- Function: hang a small air cylinder by its rear tang, free to swing.
- Datum: middle of the 12 mm pivot pin; x along it, y to the rear, z up.
- Cylinder: tang 20 mm wide, reaching 14 mm in front of, behind and above the pin. The 42 mm barrel starts 17 mm below the pin. It swings 1.7 degrees to the rear and 3.8 degrees forward.
- Mounting plate: face at y = 32, 20 mm thick. M5 threads at x = ±16.5, z = 14; 5 mm dowel holes, 9 deep, at x = ±16.5, z = -5.
- Force at the pin: 754 N up, 662 N down.
- Free height above the pin: 52 mm.
- 60 a year, indoors.

The cylinder pushes along the mounting face, so the joint must resist sliding first. I mill a fork from one block of 6061-T6, 46 mm wide and 33 mm high, and press two dowels into its back. They take the thrust and the screws clamp.

The slot is 20.4 mm wide, 0.2 mm a side on the tang, and ends 19 mm behind the pin, 5 mm past the tang. The underside stops 12 mm below the pin, so the tilting barrel still clears it by over 3 mm.

Each ear is 12.8 mm thick, enough for an M5 screw to run through it lengthwise from the front. The screws pass above the pin's bore, because only 6 mm of metal lies below it. This has a cost: an upward push tips the block about its top edge, 7 mm from the screws. That loads each with 754 x 32 / 7 / 2 = 1.7 kN, which an M5 bears.

CAD program (FreeCAD, mm):

```python
"""Pivot bracket."""

import FreeCAD as App
import Part
from FreeCAD import Vector

FRONT = Vector(0, -1, 0)
REAR = Vector(0, 1, 0)
LEFT = Vector(-1, 0, 0)
RIGHT = Vector(1, 0, 0)
SIDES = (-1, 1)
CLEARANCE = {4: 4.5, 5: 5.5, 6: 6.6, 8: 9, 10: 11}
COUNTERBORE = {4: 8, 5: 10, 6: 11, 8: 15, 10: 18}
SINK = {4: 5, 5: 5.4, 6: 6.4, 8: 8.4, 10: 10.4}
LEAD_IN = 0.5
DOWEL_D = 5
DOWEL_L = 16
REAM_STOCK = 0.2
REAM_RUN_OUT = 1
DOWEL_TIGHT, DOWEL_SLIP = 4.98, 5.03  # reamers: an m6 dowel is pressed into the first hole, and has 0.02 to 0.04 of play in the second
JAW_Y = -135
SIDE_PLAY = 0.2
PIVOT_Y = -187
PIN_D = 12
SWING_TANG_W = 20
DRIVE_T = 20
BRACKET_W, BRACKET_TOP, BRACKET_BOTTOM, BRACKET_NOSE, BRACKET_THROAT = 46, 21, -12, 16, 19
BRACKET_BACK, BRACKET_GAP = JAW_Y - DRIVE_T - PIVOT_Y, SWING_TANG_W + 2 * SIDE_PLAY
BRACKET_SCREWS = [Vector(s * 16.5, -BRACKET_NOSE, 14) for s in SIDES]
BRACKET_DOWELS = [Vector(p.x, BRACKET_BACK, -5) for p in BRACKET_SCREWS]  # they take the cylinder's thrust


def drilled(shape, points, normal, d, depth):
    for p in points:
        shape = shape.cut(Part.makeCylinder(d / 2, depth, p, -normal))
    return shape


def counterbored(shape, points, normal, thread, depth):
    shape = drilled(shape, points, normal, CLEARANCE[thread], depth)
    return drilled(shape, points, normal, COUNTERBORE[thread], SINK[thread])


def lead_in(shape, points, normal, d, size=LEAD_IN):
    for p in points:
        shape = shape.cut(Part.makeCone(d / 2 + size, d / 2, size, p, -normal))
    return shape


def dowel_holes(shape, points, normal, depth, d=DOWEL_SLIP, run_out=REAM_RUN_OUT):
    """Reamed; a machine reamer leaves the drill's last millimetre."""
    shape = drilled(shape, points, normal, d, depth)
    shape = drilled(shape, points, normal, DOWEL_D - REAM_STOCK, depth + run_out)
    return lead_in(shape, points, normal, d)


def pin_hole(shape, d, width):
    """Reamed H7 along x, through the origin."""
    shape = drilled(shape, [Vector(width / 2, 0, 0)], RIGHT, d, width)
    shape = lead_in(shape, [Vector(width / 2, 0, 0)], RIGHT, d)
    return lead_in(shape, [Vector(-width / 2, 0, 0)], LEFT, d)


def make_pivot_bracket():
    height = BRACKET_TOP - BRACKET_BOTTOM
    bracket = Part.makeBox(BRACKET_W, BRACKET_NOSE + BRACKET_BACK, height, Vector(-BRACKET_W / 2, -BRACKET_NOSE, BRACKET_BOTTOM))
    gap = Part.makeBox(BRACKET_GAP, BRACKET_NOSE + BRACKET_THROAT, height, Vector(-BRACKET_GAP / 2, -BRACKET_NOSE, BRACKET_BOTTOM))
    bracket = bracket.cut(gap)
    front_edges = [e for e in bracket.Edges if abs(e.CenterOfMass.y + BRACKET_NOSE) < 1e-4]
    bracket = bracket.makeChamfer(LEAD_IN, front_edges)
    bracket = counterbored(bracket, BRACKET_SCREWS, FRONT, 5, BRACKET_NOSE + BRACKET_BACK)
    bracket = dowel_holes(bracket, BRACKET_DOWELS, REAR, DOWEL_L / 2, DOWEL_TIGHT)
    return pin_hole(bracket, PIN_D, BRACKET_W)


result = make_pivot_bracket()
Part.show(result)
```
